The bonnet of this 1:18 police car becomes the robot's chest top, rising with the nose. It should look like a low wedge with an open mouth, vents and headlamps. Datum: the floor under the rear axle, on the centre line; x left, y to the tail, z up, in mm.

- Below: the splitter, top face at z 12. Its four pads are at z 14.2, with 2.6 holes at (±27, −160.5) and (±38.4, −152.4).
- Behind: the cabin's edge, through (±10.3, −146), (±10.3, −136.4), (±22, −131.6) and (±35, −123.8). Its narrow tongue runs forward to y −160.9, and the robot's head comes up there.
- Beside: the front wings, which swing away. They begin outside x ±36.2, behind y −147.6.
- Inside: the arm pivots stand up to z 33.6 at (±27, −141). The shoulder pinions, 8 in diameter, turn about y −128, z 35 between x ±25.8 and ±28.6, and so reach z 39.

Nothing may reach past y −190. It gets bumped head-on. 200,000 a year.

This is a show surface that meets three moving neighbours, so shape and gaps lead. It is an ABS shell, 1.4 thick in cross-section and down to 1.1 square to the sloping nose, parted on its lower rim and gated under it, where no one sees the mark. It is moulded white and sprayed blue outside through a mask.

The mouth is open down to the rim, and the grille blade stands just ahead of the lip. Both therefore come out in the straight pull, without a side core. Two upper fins tie the blade to the lip, and its ends run into the sides of the mouth; two lower fins reach down to 0.1 above the splitter. With the splitter's edge at y −183.5, the blade meets a flat wall together with the splitter's points at x ±15.5, all at y −185.4, but it takes a table leg alone: at the centre it stands 1.9 ahead of that edge, and a 320 g car that stops from 0.85 m/s within that 1.9 puts some 60 N on a bar of 1.2 by 2.1. The blade can't move back, for under the lip it would need a side core. So I ask the splitter's designer to bring the edge forward to y −186 at the centre, and to run it straight from there to the points at x ±15.5. The plate is then hit first: it stands 0.6 ahead of the blade, and 1.6 ahead of the fins, which reach y −184 at x ±9.4. Vents and headlamp recesses are sunk from above.

The rear edge follows the cabin at roughly half a millimetre or more, and a notch around the tongue lets the head through, with short cheeks to close its sides. Toward the wings I leave 0.9 in front and 0.6 at the side, since they swing. Over the shoulder pinions the skin has only about 0.3 to spare.

Four bosses, 4.6 in diameter, run from the splitter's pads up to the skin and take thread-forming screws from below, so no screw shows. Holes 10 deep would do for the screws, but would leave 4 to 6 mm of solid boss under the skin, which would draw sink marks into the show surface. So the holes go 13 deep in the inner two and 14.5 in the outer two. That leaves 1 to 1.5 on their axes; the skin slopes, and at their lower side they already end about half a millimetre short of it. That alone won't do: the boss's wall is 1.4 at the pad and, with the draft, 1.6 where it meets the skin, so it is thicker than the skin there, and anything over some 0.6 of the skin tends to draw a mark. So a groove 0.3 deep also runs round the feet of the inner two, which leaves about 1 of skin. The outer two stand under the headlamps, where the skin is only 1.0 and can spare no groove. A faint mark may stay there, so all four places must be looked at on the first painted mouldings.

The model, in FreeCAD:

```python
"""Bonnet."""

import FreeCAD as App
import Part
from FreeCAD import Vector
import math

WALL, SKIN, DRAFT = 1.2, 1.4, 1.0
PILOT_D = 1.8
BOSS_D = 4.6
BONNET = [
    (-187, (0, 18.0), (6, 17.6), (30.5, 13.5), (32.2, 13.6), (38, 11.5), (43, 8), (45.4, -4)),
    (-178, (0, 24.4), (7, 24.0), (30.5, 18.6), (32.2, 19.2), (38, 17.5), (43, 13), (45.4, -4)),
    (-169, (0, 29.4), (8, 29.3), (30.3, 24.0), (32.0, 25.4), (38, 23.6), (43, 17.5), (45.4, -4)),
    (-160, (0, 33.4), (10, 33.2), (29, 29.2), (30.8, 31.0), (38, 29.2), (43.2, 21.5), (45.4, -4)),
    (-147, (0, 37.8), (12, 38.0), (27.6, 34.8), (29.5, 36.5), (38, 35.0), (43.4, 26), (45.4, -4)),
    (-136, (0, 40.8), (12, 40.8), (29.5, 38.6), (31.3, 39.6), (38, 38.8), (43.2, 30), (45.4, -4)),
    (-120, (0, 43.2), (12, 43.0), (33, 42.0), (35, 42.5), (38.5, 42.0), (43, 33), (45.4, -4))]
BONNET_CROWNS = (0, 0.025, 0, 0.05, 0.06, 0)
BONNET_PLAN = [(0, -183.2), (9, -180.4), (31, -169.6), (31.6, -172.4), (38, -170.4, 4), (43, -161, 8), (48, -150), (48, -110)]
BONNET_REAR = [(7.4, -161.4), (10, -154), (10.8, -146), (10.8, -137.2), (22, -132.4), (35, -124.6), (50, -124), (50, -100)]
NOSE_Z, MOUTH_X, SEAM_X = 12, 30.6, 36.2
FENDER_SEAM = [(-147.6, 8.4), (-147.2, 26.2, 22), (-138, 35.4), (-137.6, 44)]
MOUTH = [(MOUTH_X + 0.3, 10), (MOUTH_X, 22.4), (9, 20.2), (0, 19.4)]
NOTCH_CHEEK = [(9.5, -156), (11.4, -156), (12.6, -138.5), (10.2, -138.5)]
NOSE_VENT = [(12.6, -163.5), (27, -150.5), (26.2, -145.5), (13.4, -159)]
HEADLAMP, LAMP_HOLE = [(33, -169.2), (36.6, -167.8), (41, -151), (39.6, -142.8), (38, -143.4), (34.6, -156)], (37.6, -157)
GRILLE_BLADE, BLADE_Z = [(0, -183.3), (9, -180.5), (31.2, -169.6), (32.4, -171.8), (10, -182.9), (0, -185.4)], 15.4
UPPER_FIN = [(8.2, -180.9, 16), (12.4, -179.2, 16), (13, -183.4, 16), (9.4, -184, 16), (8.3, -179.4, 22.4), (9.7, -179, 22.2), (8.6, -181.4, 21), (9.9, -181, 21)]
LOWER_FIN = [(10, -180.4, 16.2), (13.6, -178.9, 16.2), (13.8, -183.1, 16.2), (10.6, -183.6, 16.2), (12, -180.8, 12.1), (13.4, -180.2, 12.1), (13.6, -182.9, 12.1), (12.2, -183.2, 12.1)]  # a slanted strut
NOSE_SCREWS, NOSE_SEAT_Z = [(27, -160.5), (38.4, -152.4)], 12.8
NOSE_HOLES, FOOT_GROOVE = (13, 14.5), 0.3  # the holes end just under the skin, against sink marks


def spot(axis, u, v, h):
    """The point at (u, v) of a sketch across an axis, h along it. Sketches across x are (y, z), across y (x, z), across z (x, y)."""
    return Vector(*{"x": (h, u, v), "y": (u, h, v), "z": (u, v, h)}[axis])


def whole(half):
    """A symmetric outline from its half."""
    return [*half, *((-p[0], *p[1:]) for p in reversed(half) if p[0])]


def inset(corners, d):
    """The outline moved inward by d. A corner is (u, v) or (u, v, radius)."""
    pts = [Vector(p[0], p[1], 0) for p in corners]
    way = 1 if sum(a.cross(b).z for a, b in zip(pts, pts[1:] + pts[:1])) > 0 else -1
    out = []
    for k, p in enumerate(pts):
        a, b = (p - pts[k - 1]).normalize(), (pts[(k + 1) % len(pts)] - p).normalize()
        q = p + Vector(-a.y - b.y, a.x + b.x, 0) * (way * d / (1 + a.dot(b)))
        r = corners[k][2] if len(corners[k]) > 2 else 0
        out.append((q.x, q.y, r and max(r - d * way * (1 if a.cross(b).z > 0 else -1), 0.2)))
    return out


def outline(points, radii):
    """A closed wire through the points, its corners rounded."""
    ends = []
    for k, (p, r) in enumerate(zip(points, radii)):
        if not r:
            ends.append((p, None, p))
            continue
        a, b = (points[k - 1] - p).normalize(), (points[(k + 1) % len(points)] - p).normalize()
        half = math.acos(max(a.dot(b), -1)) / 2
        reach = r / math.tan(half)
        ends.append((p + a * reach, p + (a + b).normalize() * (r / math.sin(half) - r), p + b * reach))
    edges = []
    for (start, mid, end), after in zip(ends, ends[1:] + ends[:1]):
        if mid is not None:
            edges.append(Part.Arc(start, mid, end).toShape())
        edges.append(Part.LineSegment(end, after[0]).toShape())
    return Part.Wire(edges)


def sketch(axis, corners, h):
    return outline([spot(axis, *p[:2], h) for p in corners], [p[2] if len(p) > 2 else 0 for p in corners])


def prism(axis, corners, a, b, draft=DRAFT):
    """The outline extruded from a to b; the draft narrows it toward b."""
    if not draft:
        return Part.Face(sketch(axis, corners, a)).extrude(spot(axis, 0, 0, b - a))
    end = inset(corners, abs(b - a) * math.tan(math.radians(draft)))
    return Part.makeLoft([sketch(axis, corners, a), sketch(axis, end, b)], True, True)


def post(axis, at, d, a, b, draft=0.6):
    """A round boss, peg or hole of diameter d at a; the draft narrows it toward b."""
    length = abs(b - a)
    return Part.makeCone(d / 2, d / 2 - length * math.tan(math.radians(draft)), length, spot(axis, *at, a), spot(axis, 0, 0, b - a))


def pilot(axis, at, a, b, d=PILOT_D):
    """A screw hole from a to b, with draft and a lead-in at its mouth."""
    hole = post(axis, at, d + 0.1, a, b)
    return hole.fuse(post(axis, at, d + 0.5, a, a + (0.3 if b > a else -0.3), 45)).removeSplitter()


def facets(*points):
    """The faceted block that the points span."""
    pts = [Vector(*p) for p in points]
    sides = {}
    for i in range(len(pts)):
        for j in range(i + 1, len(pts)):
            for k in range(j + 1, len(pts)):
                normal = (pts[j] - pts[i]).cross(pts[k] - pts[i]).normalize()
                heights = [(p - pts[i]).dot(normal) for p in pts]
                # a side has all the points on it or behind it
                if min(heights) > -1e-6 or max(heights) < 1e-6:
                    sides[tuple(m for m, h in enumerate(heights) if abs(h) < 1e-6)] = normal
    faces = []
    for members, normal in sides.items():
        corners = [pts[m] for m in members]
        middle = Vector(0, 0, 0)
        for p in corners:
            middle = middle + p * (1 / len(corners))
        u = (corners[0] - middle).normalize()
        v = normal.cross(u)
        ring = sorted(corners, key=lambda p: math.atan2((p - middle).dot(v), (p - middle).dot(u)))
        faces.append(Part.Face(Part.makePolygon([*ring, ring[0]])))
    return Part.Solid(Part.Shell(faces))


def flipped(shape):
    return shape.mirror(Vector(0, 0, 0), Vector(1, 0, 0))


def pair(*shapes):
    return [*shapes, *map(flipped, shapes)]


def stations(rows, count):
    """Sections at even steps, on curves that pass through the rows without overshooting them."""
    at, flat = [r[0] for r in rows], [[c for p in r[1:] for c in p] for r in rows]
    rates = [[(v - u) / (t - s) for u, v in zip(a, b)] for a, b, s, t in zip(flat, flat[1:], at, at[1:])]
    slopes = [rates[0], *([2 * p * q / (p + q) if p * q > 0 else 0 for p, q in zip(a, b)] for a, b in zip(rates, rates[1:])), rates[-1]]
    for i in range(count):
        s = at[0] + (at[-1] - at[0]) * i / (count - 1)
        k = min(sum(s >= t for t in at) - 1, len(at) - 2)
        h = at[k + 1] - at[k]
        t = (s - at[k]) / h
        r = [(1 + 2 * t) * (1 - t) ** 2 * a + t * (1 - t) ** 2 * h * p + t * t * (3 - 2 * t) * b + t * t * (t - 1) * h * q for a, b, p, q in zip(flat[k], flat[k + 1], slopes[k], slopes[k + 1])]
        yield s, list(zip(r[::2], r[1::2]))


def panel(rows, crowns, wall=0.0, count=12):
    """A body lofted along y. A row is y and the (x, z) of each crease from the centre line down the side;
    a crown is how far the strip between two creases bulges, as a share of its width. With wall: the room inside."""
    wires = []
    for y, half in stations(rows, count):
        pts = [Vector(p[0], y, p[1]) for p in inset(whole(half), wall)]
        edges = []
        for a, b, crown in zip(pts, pts[1:] + pts[:1], [*crowns, 0, *crowns[::-1]]):
            crown = min(crown, abs(a.x - b.x) / (a - b).Length / 6)  # a steep strip bulges less, and keeps its draft
            if crown:
                mid = (a + b) * 0.5 + Vector(a.z - b.z, 0, b.x - a.x) * crown
                edges.append(Part.Arc(a, mid, b).toShape())
            else:
                edges.append(Part.LineSegment(a, b).toShape())
        wires.append(Part.Wire(edges))
    return Part.makeLoft(wires, True, False, False, 8)


def bonnet_form(wall):
    return panel(BONNET, BONNET_CROWNS, wall)


def bonnet_body(wall):
    return bonnet_form(wall).common(prism("z", inset(whole(BONNET_PLAN), wall), NOSE_Z - wall, 46, 3))


bonnet = bonnet_body(0).cut(bonnet_body(SKIN))
# mouth under the lip
bonnet = bonnet.cut(prism("y", whole(MOUTH), -190, -167.2, 0))
# grille blade, the two upper fins that carry it and the two lower ones that hang from it
bonnet = bonnet.fuse(prism("z", whole(GRILLE_BLADE), BLADE_Z, BLADE_Z + WALL, 0)).removeSplitter()
bonnet = bonnet.fuse(pair(facets(*UPPER_FIN), facets(*LOWER_FIN))).removeSplitter()
# cheeks of the notch that the head rises through
core = bonnet_form(0.7)
bonnet = bonnet.fuse(pair(prism("z", NOTCH_CHEEK, 40, 29).common(core))).removeSplitter()
# the inner bosses stand in shallow recesses, which leave a groove round their feet; under the headlamps the skin can spare none
bonnet = bonnet.cut(pair(post("z", NOSE_SCREWS[0], BOSS_D + 2, 20, 40).common(bonnet_form(SKIN - FOOT_GROOVE))))
for at, depth in zip(NOSE_SCREWS, NOSE_HOLES):
    bonnet = bonnet.fuse(pair(post("z", at, BOSS_D, NOSE_SEAT_Z + SKIN, 40, -0.6).common(core))).removeSplitter()
    bonnet = bonnet.cut(pair(pilot("z", at, NOSE_SEAT_Z + SKIN, NOSE_SEAT_Z + SKIN + depth)))
bonnet = bonnet.cut(prism("z", whole(BONNET_REAR), 47, 10, 0.6))
bonnet = bonnet.cut(pair(prism("x", inset([*FENDER_SEAM, (-110, 44), (-110, 8.4)], -0.9), SEAM_X - 0.6, 50, 0)))
bonnet = bonnet.cut(pair(prism("z", NOSE_VENT, 42, 24, 0.6)))
bonnet = bonnet.cut(pair(prism("z", HEADLAMP, 42, 16, 0.6).cut(bonnet_form(0.4)), post("z", LAMP_HOLE, 2.6, 36, 24)))

result = bonnet.removeSplitter()
Part.show(result)
```
